A mulcher's engine and cutting head ride on a bed that rocks like a seesaw. Two of these members run lengthwise and carry everything on it.

Measured from the rear end:
- The pivot axis lies across the machine at 438 mm. A pivot boss, 30 mm outside and 49 mm long, is welded in there and must stick out on both sides.
- The hood's rear wall closes the front end at 850 mm.
- Flat plates lie across both members: one on top for the engine, one below at the tail for the height jack.
- Bending moment at the pivot: 340 N m at rest for the worse side. Allow three times that for jolts.
- Engine vibration, weather; 600 a year.

A closed tube gives flat faces for the plates above and below, and resists twist when one side hits a bump. The choice of section is settled at the pivot, where a 30 mm hole goes through both side walls.

In 60 x 40 x 3 mm tube the hole leaves 15 mm above and below. The section modulus there is about 8.2 cm3, so 1,020 N m of jolt gives 124 MPa. S355 then has 2.9 times to yield. A 40 mm square tube with the same wall would keep only 5 mm above and below the hole and see about 250 MPa.

Stock tube is sawn to 850 mm, and the hole is milled straight across in one setting so that the boss lies square. With the tube 40 mm wide, the boss stands out 4.5 mm at each side, enough for a weld all round.

The part in CadQuery (millimetres):

```python
"""Bed rail, stood on its rear end: z runs forward from there, y is up in the machine.

PIVOT (forward, up), RAIL_REAR and HOOD_REAR are places in the machine; less RAIL_REAR, the forward ones count from the rear end.
"""

import cadquery as cq

TUBE = 40
TUBE_WALL = 3
TUBE_R = 5
PIVOT = (700, 250)
RAIL_H = 60
RAIL_REAR = 262
BOSS_D = 30
HOOD_REAR = 1112


def rounded_bar(width, height, radius, length):
    return cq.Workplane("XY").rect(width, height).extrude(length).edges("|Z").fillet(radius)


def box_section(width, height, length):
    bore = rounded_bar(width - 2 * TUBE_WALL, height - 2 * TUBE_WALL, TUBE_R - TUBE_WALL, length)
    return rounded_bar(width, height, TUBE_R, length).cut(bore)


pivot_hole = (
    cq.Workplane("YZ", origin=(0, 0, PIVOT[0] - RAIL_REAR))
    .circle(BOSS_D / 2)
    .extrude(TUBE, both=True)
)

result = box_section(TUBE, RAIL_H, HOOD_REAR - RAIL_REAR).cut(pivot_hole)
```
